The carriage joins a pipetting head's two arms to the rails and nut that move it vertically.

Datum: centre line, rail blocks' front face, arms' lower edge (z = 0), head at rest.
- Rail blocks: 27 mm wide, at x ±58, z 25 and 75, each with four M3 threads, 3.5 mm deep, 20 x 20 mm apart. The right pair sets the alignment.
- Arms: against x ±74. M5 screws at z 7, 30, 48 and 76 and 4 mm dowels at z 21 and 59, all 6 mm forward.
- Nut bracket, behind: M5 threads at x ±14, z 55 and 71.
- Shutter, in front: M3 screws at x ±28, z 7.
- Flag pin: 3 mm, upright, x −10, 6 mm forward.
- Top stop: z 103, after 3 mm of rise.
- Fixed 8 mm sensor, behind, x 0, z −47: must see metal only beyond 66 mm of descent.
- Load: 960 N up, 92 mm forward; the nut reacts 38 mm behind.
- Room: 20 mm forward. 300 a year.

Head and nut pull on this part 130 mm apart, so it must hold the rail blocks square. It is a milled plate of aluminium 6061-T6, anodised, 148 x 100 x 12 mm: it fills the space between the arms, and its top edge meets the stop after 3 mm.

The moment is 960 N x 130 mm. Shared by two rails with blocks 50 mm apart, it puts about 1,250 N on each block, or 310 N on each M3 screw of a block that is pulled. These heads sink 3 mm, so M3 x 12 screws enter the blocks by 3 mm.

Two dowels at x 42.5 touch the right blocks' inner sides and set the plate parallel to that rail. The left blocks find their place within the 3.4 mm holes.

In the 12 mm edges, M5 threads leave 3.5 mm of metal on each side. A notch, 24 mm wide and 19 mm high, keeps metal from the sensor's axis until the head is 66 mm down.

The part in CadQuery (millimetres):

```python
"""Carriage. Here y = 0 is the plate's front face, 12 mm forward of the rail blocks' front face, and y points backward."""

import cadquery as cq

SIDES = (-1, 1)
THREAD_PITCH = {2.5: 0.45, 3: 0.5, 4: 0.7, 5: 0.8, 6: 1, 8: 1, 16: 1}  # M8 and M16 are fine
CLEARANCE = {2.5: 2.7, 3: 3.4, 4: 4.5, 5: 5.5, 6: 6.6}
COUNTERBORE = {2.5: 5, 3: 6.5, 4: 8, 5: 10, 6: 11}
DOWEL_D = 4
DOWEL_SEAT = 3.98
DOWEL_DEPTH = 7


def pairs(x, *others):
    return [(side * x, other) for side in SIDES for other in others]


def corners(x, y):
    return pairs(x, -y, y)


def sink(d):
    return d + 0.5


SHUTTER_SCREWS = pairs(28, 7)
UPRIGHT_X = 58
CARRIAGE_Y, CARRIAGE_Z, CARRIAGE_T, CARRIAGE_H = 80, 247, 12, 100
SLIDER_W, SLIDER_H, ARM_BOLTS, ARM_DOWELS = 27, (25, 75), (7, 30, 48, 76), (21, 59)
SLIDER_DOWELS = [(UPRIGHT_X - (SLIDER_W + DOWEL_D) / 2, h) for h in SLIDER_H]  # the right blocks lie against them
SLIDER_HOLES = corners(10, 10)
SLIDER_SINK = 3
SLIDER_SCREWS = [(x + u, h + v) for x, h in pairs(UPRIGHT_X, *SLIDER_H) for u, v in SLIDER_HOLES]
BRACKET_Z = 295
BRACKET_BOLTS = pairs(14, 7, 23)
SEAT_ZONE, ZONE_Z, ZONE_NOTCH_W = 66, 200, 24  # over 50 N is let through only this far down, with the nozzles inside the boxed tips
LIFT_FLAG = (-10, CARRIAGE_Y + CARRIAGE_T / 2)
BLOCK_L = 148
FLAG_SEAT = 2.98
LIFT_FLAG_DEPTH = 7

FRONT = cq.Plane(origin=(0, 0, 0), xDir=(1, 0, 0), normal=(0, -1, 0))
BACK = cq.Plane(origin=(0, CARRIAGE_T, 0), xDir=(-1, 0, 0), normal=(0, 1, 0))
TOP = cq.Plane(origin=(0, CARRIAGE_T / 2, CARRIAGE_H), xDir=(1, 0, 0), normal=(0, 0, 1))


def drilled(body, plane, spots, d, depth):
    return body.cut(cq.Workplane(plane).pushPoints(spots).circle(d / 2).extrude(-depth))


def tapped(body, plane, spots, d, depth):
    """Blind threads, drilled two pitches deeper."""
    body = drilled(body, plane, spots, d, depth)
    return drilled(body, plane, spots, d - THREAD_PITCH[d], depth + 2 * THREAD_PITCH[d])


def reamed(body, plane, spots, d, depth):
    """Blind seats, drilled 1 deeper."""
    body = drilled(body, plane, spots, d, depth)
    return drilled(body, plane, spots, round(d - 0.2, 1), depth + 1)


def counterbored(body, plane, spots, d, depth):
    body = drilled(body, plane, spots, CLEARANCE[d], depth)
    return drilled(body, plane, spots, COUNTERBORE[d], sink(d))


notch = (
    cq.Workplane("XZ")
    .rect(ZONE_NOTCH_W, 2 * (ZONE_Z + SEAT_ZONE - CARRIAGE_Z))
    .extrude(-CARRIAGE_T)
    .edges("|Y")
    .fillet(7)
)
carriage = (
    cq.Workplane("XZ")
    .center(0, CARRIAGE_H / 2)
    .rect(BLOCK_L, CARRIAGE_H)
    .extrude(-CARRIAGE_T)
    .cut(notch)
)
carriage = drilled(carriage, FRONT, SHUTTER_SCREWS, 3, CARRIAGE_T)
carriage = reamed(carriage, BACK, [(-x, h) for x, h in SLIDER_DOWELS], DOWEL_SEAT, DOWEL_DEPTH)
carriage = drilled(carriage, FRONT, SLIDER_SCREWS, CLEARANCE[3], CARRIAGE_T)
carriage = drilled(carriage, FRONT, SLIDER_SCREWS, COUNTERBORE[3], SLIDER_SINK)
carriage = counterbored(
    carriage, FRONT, [(x, BRACKET_Z - CARRIAGE_Z + h) for x, h in BRACKET_BOLTS], 5, CARRIAGE_T
)
for side in SIDES:
    end = cq.Plane(origin=(side * BLOCK_L / 2, CARRIAGE_T / 2, 0), xDir=(0, side, 0), normal=(side, 0, 0))
    carriage = tapped(carriage, end, [(0, h) for h in ARM_BOLTS], 5, 13)
    carriage = reamed(carriage, end, [(0, h) for h in ARM_DOWELS], DOWEL_SEAT, DOWEL_DEPTH)
carriage = reamed(carriage, TOP, [(LIFT_FLAG[0], 0)], FLAG_SEAT, LIFT_FLAG_DEPTH)

result = carriage
```
